Fixed plate between a toy launcher's turning drum and its motor. Drum axis is z; mm.

- Shell: inner radius 27.2; ribs of inner radius 25.5 leave z 44.45 to 46.75 at y 0, narrowing to 44.72 to 46.48 at y ±27; two side channels, 5 wide, reach x ±31.
- Drum gear below: 6.7 bore from z 39.8; lobes to radius 12.3, z 44.2. It needs a pivot.
- Cam: must stand still; 3 mm D-shaped shaft end, flat at 0.85, turned 30°.
- Shaft: 2 mm at (15.2, 4.9); pinion below ends at z 42.8, worm wheel's hub above starts at z 52.5.
- Motor: along x at y −2.56, z 57.5; face at x 8.6; can 25 long, 20.1 round, 15.1 across flats; nose 6.15.
- Lobe switch: 6 × 7 × 3.6, front at radius 12.9, 210°.
- Hood: screwed down at z 54.4, (6, −15) and (−9, 13.3), with 2.6 × 8 tapping screws; bears the shaft's upper end from z 59.5.
- A 10 × 5 plug passes at (−5, −16.2).

Peak drum torque 0.1 N m. 100,000 yearly.

One piece should hold every centre, because gear mesh, cam angle and switch all depend on each other. It is a 1.6 mm ABS disc of 27 mm radius, held between the shell's ribs with 0.35 mm on each side at y 0, and 0.08 mm at y ±27. Two lugs reach into the side channels and stop it turning: 0.1 N m on them is under 2 N each.

Below, a 6.4 mm spigot is the drum's pivot. Its D-shaped bore is 0.02 mm tight all round, so the cam is pressed in and can't turn. A low fence round the switch's corners places it for gluing.

The 2 mm shaft runs in a boss that rises on both faces, 9.4 mm long in all; together with the hood's bearing above the worm wheel, it keeps the wheel upright. A fork takes the motor's flats and a saddle its nose, so it stays put until the hood goes on two posts. A window of 10.6 × 5.3 mm lets the plug through.

Everything stands along z, so a plain two-part mould makes it.

CAD program (FreeCAD, mm):

```python
"""Gear base. Its lugs lie in the shell's side channels. Below are the spigot for drum and cam, and the lobe switch's fence; above, a fork and a saddle hold the motor until the hood is on."""

import math
import FreeCAD as App
import Part
from FreeCAD import Vector

WALL = 1.9
GAP = 0.15
SNUG = 0.04
DRAFT = 0.9
CORE_DRAFT = 0.55
PILOT = 2.06
BOSS_D = 5.2
MODULE = 0.5
PINION = 10
WORM_GEAR = 20
PINION_L = 5
SHAFT_RUN = 2.1
MOTOR_D = 20.1
MOTOR_FLATS = 15.1
MOTOR_L = 25
MOTOR_NOSE = 6.15
MOTOR_PLAY = 0.06
FIN_W = 8.8
TUBE_TOP = 38
CAM_WAY = 30
CAM_KEY_D = 3
CAM_KEY_FLAT = 0.85
DRUM_TEETH, DRUM_WEB, SPIGOT_D = 54, 1.8, 6.4
COUNTER_R = 11.2
BASE_Z = 44.8
BASE_T = 1.6
BASE_R = 27
HOOD_POSTS, HOOD_POST_L = [(6, -15), (-9, 13.3)], 8
WORM_WHEEL_WAY = 18
WORM_Z = 57.5
WORM_D = 5
MOTOR_FACE = 8.6
DETECTOR = (6, 7, 3.6)
DETECTOR_WAY = 210
DETECTOR_TRAVEL = 1.6


def slope(degrees):
    return math.tan(math.radians(degrees))


def polar(radius, degrees):
    return radius * math.cos(math.radians(degrees)), radius * math.sin(math.radians(degrees))


def block(x0, x1, y0, y1, z0, z1):
    return Part.makeBox(x1 - x0, y1 - y0, z1 - z0, Vector(x0, y0, z0))


def prism(x0, x1, y0, y1, h0, h1, draft=DRAFT):
    """The outline is true at height h0 and narrows toward h1; with a negative draft it widens."""
    by = abs(h1 - h0) * slope(draft)
    low, high = (0, by) if h0 < h1 else (by, 0)
    # a wedge tapers along y, so it is drawn lying down and then stood up
    wedge = Part.makeWedge(x0 + low, min(h0, h1), low - y1, high - y1, x0 + high,
                           x1 - low, max(h0, h1), -y0 - low, -y0 - high, x1 - high)
    return wedge.rotated(Vector(0, 0, 0), Vector(1, 0, 0), 90)


def rod(u, v, d, h0, h1, draft=DRAFT):
    """A pin, boss or hole: d across at height h0, narrowing toward h1."""
    length = abs(h1 - h0)
    return Part.makeCone(d / 2, d / 2 - length * slope(draft), length, Vector(u, v, h0), Vector(0, 0, math.copysign(1, h1 - h0)))


def pilot(u, v, mouth, depth):
    return rod(u, v, PILOT, mouth - math.copysign(0.1, depth), mouth + depth)


def motor_section(grow):
    """The can of a 130 motor: round, with flats that face y."""
    back, half = MOTOR_FACE - MOTOR_L, MOTOR_FLATS / 2 + grow
    can = Part.makeCylinder(MOTOR_D / 2 + grow, MOTOR_L, Vector(back, WORM_Y, WORM_Z), Vector(1, 0, 0))
    return can.common(block(back, MOTOR_FACE, WORM_Y - half, WORM_Y + half, WORM_Z - 15, WORM_Z + 15))


SPIGOT_Z = TUBE_TOP + DRUM_WEB + 0.5
BASE_TOP = BASE_Z + BASE_T


def cam_key(z0, z1, grow=0):
    """The D-shaped end of the cam's shaft, with its flat toward +x."""
    pin = Part.makeCylinder(CAM_KEY_D / 2 + grow, z1 - z0, Vector(0, 0, z0))
    return pin.cut(block(CAM_KEY_FLAT + grow, CAM_KEY_D, -CAM_KEY_D, CAM_KEY_D, z0, z1))


WORM_WHEEL_AT = polar(MODULE * (DRUM_TEETH + PINION) / 2, WORM_WHEEL_WAY)
WORM_WHEEL_T, WORM_HUB_L, PINION_Z = 3, 3.5, TUBE_TOP - 0.2
WORM_HUB_Z = WORM_Z - WORM_WHEEL_T / 2 - WORM_HUB_L
WORM_Y = WORM_WHEEL_AT[1] - (WORM_D + MODULE * WORM_GEAR) / 2
HOOD_SEAT = BASE_TOP + HOOD_POST_L
DETECTOR_AT = App.Placement(Vector(*polar(COUNTER_R + SNUG + DETECTOR_TRAVEL + 0.1, DETECTOR_WAY), BASE_Z), App.Rotation(Vector(0, 0, 1), DETECTOR_WAY))
HOOD_LEAD, HOOD_WINDOW = (-5, -16.2), (10.6, 5.3)  # the window passes a JST PHR-4 plug


def lead_window(z0, z1):
    (u, v), (long, wide) = HOOD_LEAD, HOOD_WINDOW
    window = block(u - long / 2, u + long / 2, v - wide / 2, v + wide / 2, z0, z1)
    return window.makeFillet(0.6, [e for e in window.Edges if e.BoundBox.ZLength > (z1 - z0) / 2])


def fence_side(points):
    p = [Vector(u, v, 0) for u, v in points]
    side = Part.Face(Part.makePolygon(p + p[:1])).extrude(Vector(0, 0, -2.5))
    return side.transformed(DETECTOR_AT.toMatrix())


(long, wide, _), flat = DETECTOR, MOTOR_FLATS / 2 + MOTOR_PLAY
cradle = [prism(x - 0.6, x + 0.6, WORM_Y - half, WORM_Y + half, WORM_Z - under, BASE_TOP, -CORE_DRAFT)
          for x, half, under in ((-14.5, flat + 1.4, 4), (MOTOR_FACE + 0.85, 3.1, 2))]
seats = [motor_section(MOTOR_PLAY),
         Part.makeCylinder(MOTOR_NOSE / 2 + MOTOR_PLAY, 2, Vector(MOTOR_FACE, WORM_Y, WORM_Z), Vector(1, 0, 0))]
fence = [(1, wide / 2 + 0.03), (1, wide / 2 + 1.2), (long + 1.2, wide / 2 + 1.2), (long + 1.2, 2.8), (long + 0.03, 2.8), (long + 0.03, wide / 2 + 0.03)]
lug, bearing = FIN_W / 2 - WALL - 0.25, (PINION_Z + PINION_L + GAP, WORM_HUB_Z - GAP)

solids = [prism(-BASE_R - 3, BASE_R + 3, -lug, lug, BASE_Z, BASE_TOP)]
solids += [rod(0, 0, SPIGOT_D, BASE_Z, SPIGOT_Z + 0.4, CORE_DRAFT), rod(0, 0, SPIGOT_D - 0.1, SPIGOT_Z + 0.4, SPIGOT_Z, 40)]
solids += [rod(*WORM_WHEEL_AT, 4.6, end, BASE_Z, -DRAFT) for end in bearing]
solids += [rod(*p, BOSS_D, HOOD_SEAT, BASE_TOP, -DRAFT) for p in HOOD_POSTS]
solids += [post.cut(seat) for post, seat in zip(cradle, seats)]
solids += [fence_side([(u, way * v) for u, v in fence]) for way in (1, -1)]
base = rod(0, 0, 2 * BASE_R, BASE_Z, BASE_TOP).multiFuse(solids).removeSplitter()

holes = [rod(*WORM_WHEEL_AT, SHAFT_RUN, BASE_Z, end, -CORE_DRAFT) for end in bearing]
holes += [cam_key(SPIGOT_Z, BASE_TOP, -0.02).rotated(Vector(0, 0, 0), Vector(0, 0, 1), CAM_WAY), lead_window(BASE_Z, BASE_TOP)]
holes += [pilot(*p, HOOD_SEAT, -HOOD_POST_L) for p in HOOD_POSTS]
for hole in holes:
    base = base.cut(hole)

result = base.removeSplitter()
Part.show(result)
```
